I need the small gear on a toy drone's motor. The motor shaft is 1.0 mm, knurled, and sticks out 5 mm from the motor's face; a boss takes the first 0.5 mm.

It drives an acetal crown gear at right angles, with 36 teeth of module 0.3 and 20° pressure angle, at 4:1. The crown's teeth lie between 5.2 and 6 mm from its axis. Their tips stand 1.2 mm from the motor's axis and their roots 1.84 mm. The crown's axis is 9.4 mm from the motor's face, and its hub is 3.6 mm across. The motor gives at most 1.4 mN·m, and turns at roughly 28,000 rpm in hover. It runs dry and should be quiet. Its place on the shaft must repeat without a gauge. Four per drone makes 400,000 a year.

A 4:1 ratio against 36 teeth fixes nine teeth here. Moulded nylon 6 runs quietly on acetal without grease, and at 400,000 a year a moulded gear is far cheaper than a cut one.

Nine standard teeth would be badly undercut, so the profile is shifted outward by 0.3 module. The tip radius becomes 1.72 mm, which leaves 0.12 mm to the crown's roots.

The tooth force is 1.4 mN·m / 1.35 mm = 1.0 N. Placed at the tip of a tooth 0.47 mm thick at its root, over 0.8 mm of engaged width, it gives 6 x 1.0 x 0.62 / (0.8 x 0.47²) = 21 MPa, moderate for nylon; wear remains to be tested.

The bore is 0.96 mm for a press fit and blind, 2.9 mm deep. The gear stops on the shaft's end, which sets its place. At 3.7 mm long it spans the crown's teeth and ends 1.8 mm short of the crown's hub.

The model, in FreeCAD:

```python
"""Pinion. Its open end lies at z = 0, 2.1 mm from the motor's face; +z points away from the motor.

MOTOR_X (the motor's face) and PINION_X (the open end) are measured along the shaft from the crown's axis.
"""

import math
import FreeCAD as App
import Part
from FreeCAD import Vector

MOTOR_X = -9.4
MOTOR_SHAFT = 1.0
MOTOR_NOSE = 5
GEAR_MODULE = 0.3
PINION_TEETH = 9
PRESSURE = 20
SHIFT = 0.3
PINION_TIP, PINION_ROOT, PINION_LONG, PINION_X = 1.72, 1.1, 3.7, -7.3
GRIP = 0.04


def polar(radius, angle):
    return Vector(radius * math.cos(math.radians(angle)), radius * math.sin(math.radians(angle)), 0)


def lead_in(d, size=0.3):
    """A chamfer at the mouth of a hole that runs from z = 0 along +z."""
    height = size + 0.05
    return Part.makeCone(d / 2 + size, d / 2 + size - height, height)


def involute(radius):
    """Pressure angle and half the pinion tooth's angle at a radius."""
    pitch, alpha = GEAR_MODULE * PINION_TEETH / 2, math.radians(PRESSURE)
    angle = math.acos(min(pitch * math.cos(alpha) / radius, 1))
    thick = GEAR_MODULE * (math.pi / 2 + 2 * SHIFT * math.tan(alpha))
    return angle, thick / (2 * pitch) + math.tan(alpha) - alpha - math.tan(angle) + angle


base = GEAR_MODULE * PINION_TEETH / 2 * math.cos(math.radians(PRESSURE))
radii = (base, (2 * base + PINION_TIP) / 3, PINION_TIP)
foot = math.degrees(involute(base)[1])
step = 360 / PINION_TEETH
edges = []
for k in range(PINION_TEETH):
    at = 360 * k / PINION_TEETH
    rise, fall = ([polar(r, at + s * math.degrees(involute(r)[1])) for r in radii] for s in (-1, 1))
    edges.append(Part.Arc(*rise).toShape())
    edges.append(Part.LineSegment(rise[2], fall[2]).toShape())
    edges.append(Part.Arc(fall[2], fall[1], fall[0]).toShape())
    gap = [fall[0], polar(PINION_ROOT, at + foot), polar(PINION_ROOT, at + step - foot), polar(base, at + step - foot)]
    edges.extend(Part.makePolygon(gap).Edges)

pinion = Part.Face(Part.Wire(edges)).extrude(Vector(0, 0, PINION_LONG))
bore = Part.makeCylinder((MOTOR_SHAFT - GRIP) / 2, MOTOR_X + MOTOR_NOSE - PINION_X)  # blind: it stops on the shaft's end
pinion = pinion.cut(bore)
pinion = pinion.cut(lead_in(MOTOR_SHAFT - GRIP, 0.2))

result = pinion
Part.show(result)
```
